Inside a robot's forearm a small rotary actuator turns the wrist and hand. I need the piece that holds it between the forearm's two side plates, 20 a year. Datum: the forearm's axis, with z 0 at the actuator's mounting face and z up toward the elbow.

The actuator is 36 mm across and stands above z 0. It has four M3 threads on a 31 mm circle, at 60, 120, 240 and 300 degrees from x. Its turning flange, 23 mm across, reaches down to z −13, where the hand's frame begins and turns ±85 degrees. The side plates are 3 mm thick with inner faces at x ±22.5, and have M4 clearance holes at y ±8, z −4. A rear cover is held by one M3 screw at x 0, y 24, z −4. The torque is 4 N m at the peak, and hand and load bend the joint with about 5 N m.

Everything meets at one level, so a flat plate will do: 8 mm of 6061, laser-cut, with its screw holes drilled in a jig. Eight millimetres leaves 2 mm of metal on each side of an M4 thread cut into the edge, and 5 mm of air above the turning frame.

The plate is 45 mm wide, to fill the space between the side plates, and 46 mm from front to back. A 24 mm hole lets the flange turn with 0.5 mm all round. The actuator is held by four M3 screws, countersunk from below.

Two M4 screws go into each end, 16 mm apart. The 5 N m bending moment asks 5000 / (2 × 16) = 156 N of friction at each, which a tightened M4 gives, so I leave out dowels here. The back runs out to y 24 to meet the cover's screw, whose core hole stops 4 mm short of the central opening.

The part in FreeCAD (millimetres):

```python
"""Twist mount. Here z = 0 is the elbow's axis; the actuator's mounting face, the brief's z 0, lies at z = -158."""

import math
import FreeCAD as App
import Part
from FreeCAD import Vector

PITCH = {2: 0.4, 2.5: 0.45, 3: 0.5, 4: 0.7, 5: 0.8, 6: 1, 8: 1.25}
CLEAR = {2: 2.4, 2.5: 2.9, 3: 3.4, 4: 4.5, 5: 5.5, 6: 6.6, 8: 9}
SINK = 2.24  # a countersunk head, in screw diameters (ISO 10642)
ARM_X = 20
ARM_T = 4
JAW_X = ARM_X + ARM_T
BLOCK_X = JAW_X - 1.5
FORE_Y = 14
FORE_SCREW_Y = 8
MOUNT_Z = -166
MOUNT_T = 8
MOUNT_Y = 24
TWIST_PCD = 31
TWIST_OUT = 23
X = Vector(1, 0, 0)
Y = Vector(0, 1, 0)
Z = Vector(0, 0, 1)


def polar(count, pcd, start=0):
    return [(pcd / 2 * math.cos(a), pcd / 2 * math.sin(a)) for a in (math.radians(start + 360 * k / count) for k in range(count))]


def at_z(z, points, dx=0, dy=0):
    return [Vector(x + dx, y + dy, z) for x, y in points]


def rod(at, way, d, length):
    return Part.makeCylinder(d / 2, length, at, way)


def drill(shape, points, way, d, depth):
    return shape.cut([rod(p, way, d, depth) for p in points])


def tap(shape, points, way, m, depth):
    """Blind threads, their core holes three pitches deeper."""
    shape = drill(shape, points, way, round(m - PITCH[m], 2), depth + 3 * PITCH[m])
    return drill(shape, points, way, m, depth)


def countersink(shape, points, way, m, depth):
    shape = drill(shape, points, way, CLEAR[m], depth)
    return shape.cut([Part.makeCone(SINK * m / 2, CLEAR[m] / 2, (SINK * m - CLEAR[m]) / 2, p, way) for p in points])


def both(v):
    return -v, v


def plate(points, z, thickness):
    """A polygon, extruded; a third number is the radius of that corner."""
    corners = [Vector(p[0], p[1], z) for p in points]
    solid = Part.Face(Part.makePolygon(corners + corners[:1])).extrude(Z * thickness)
    for x, y, r in (p for p in points if len(p) > 2):
        middle = Vector(x, y, z + thickness / 2)
        solid = solid.makeFillet(r, [e for e in solid.Edges if e.CenterOfMass.distanceToPoint(middle) < 1e-4])
    return solid


def symmetric(half):
    """A whole outline from its right half."""
    return [*half, *((-p[0], *p[1:]) for p in reversed(half) if p[0])]


def make_twist_mount():
    mount = plate(symmetric([(10, -MOUNT_Y + 2, 6), (BLOCK_X, -FORE_Y), (BLOCK_X, FORE_Y), (10, MOUNT_Y, 6)]), MOUNT_Z, MOUNT_T)
    mount = drill(mount, [Vector(0, 0, MOUNT_Z)], Z, TWIST_OUT + 1, MOUNT_T)
    mount = countersink(mount, at_z(MOUNT_Z, TWIST_SCREWS), Z, 3, MOUNT_T)
    for s in (-1, 1):
        mount = tap(mount, [Vector(s * BLOCK_X, y, MOUNT_Z + MOUNT_T / 2) for y in both(FORE_SCREW_Y)], X * -s, 4, 8.5)
    return tap(mount, [Vector(0, MOUNT_Y, MOUNT_Z + MOUNT_T / 2)], Y * -1, 3, 6.5)


TWIST_SCREWS = polar(2, TWIST_PCD, 60) + polar(2, TWIST_PCD, 120)

result = make_twist_mount()
Part.show(result)
```
